Needed: a finger-tightened cap that draws a fishing reel's crank shaft into its axle, on the side away from the crank. Datum: the axle's end face.

- A bought brass insert carries the thread and bears on the axle. It is M3, 5.7 mm long, with a 4.6 mm knurl and a flange 7 mm across and 0.5 mm thick on the datum. 
- The shaft's threaded end stands 5.4 mm out from the datum.
- The reel's fixed neck, 13.2 mm across, ends 0.4 mm behind the datum; the cap turns with the crank and must not rub on it.
- Wet fingers must be able to tighten and loosen it.
- It is in plain view and should match the reel's gold trim.
- Quantity: 100,000 a year.

The brass insert takes the thread load and the clamping face, so the cap itself only has to turn it and look right. ABS takes the gold-coloured plating well and lets a hot insert melt in.

The body is 12.2 mm across and 7.5 mm high, with a rounded outer edge. It starts on the insert's flange, 0.5 mm from the datum, which leaves 0.9 mm to the fixed neck. The hole is 6 mm deep, so some room remains beyond the insert's end for displaced plastic. It is 4.0 mm across, so the 4.6 mm knurl melts 0.3 mm into the wall on each side. In a hole of 4.52 mm the knurl would sink only 0.04 mm a side, and the cap could spin on the insert instead of turning it.

Ten scallops about 0.5 mm deep give wet fingers a hold. They start 1.2 mm from the inner face, which leaves a plain round rim there, and run out through the closed end, so the mould needs no side slides.

The model, in CadQuery:

```python
"""Crank cap. Z = 0 is its inner face, 0.5 mm out from the axle's end face; +Z points away from the axle."""

import cadquery as cq

INSERT_D = 4.6

r = INSERT_D / 2 - 0.3  # the knurl melts 0.3 mm into the wall

cap = (
    cq.Workplane("XZ")
    .polyline([(r, 0), (6.1, 0), (5.9, 6.9), (0, 7.5), (0, 6), (r, 6)])
    .close()
    .revolve(360, (0, 0, 0), (0, 1, 0))
    .edges(cq.selectors.RadiusNthSelector(1))
    .fillet(1)
)

flutes = (
    cq.Workplane("XY")
    .workplane(offset=1.2)
    .polarArray(6.6, 0, 360, 10)
    .circle(1.1)
    .extrude(7, taper=-1)
)

result = cap.cut(flutes)
```
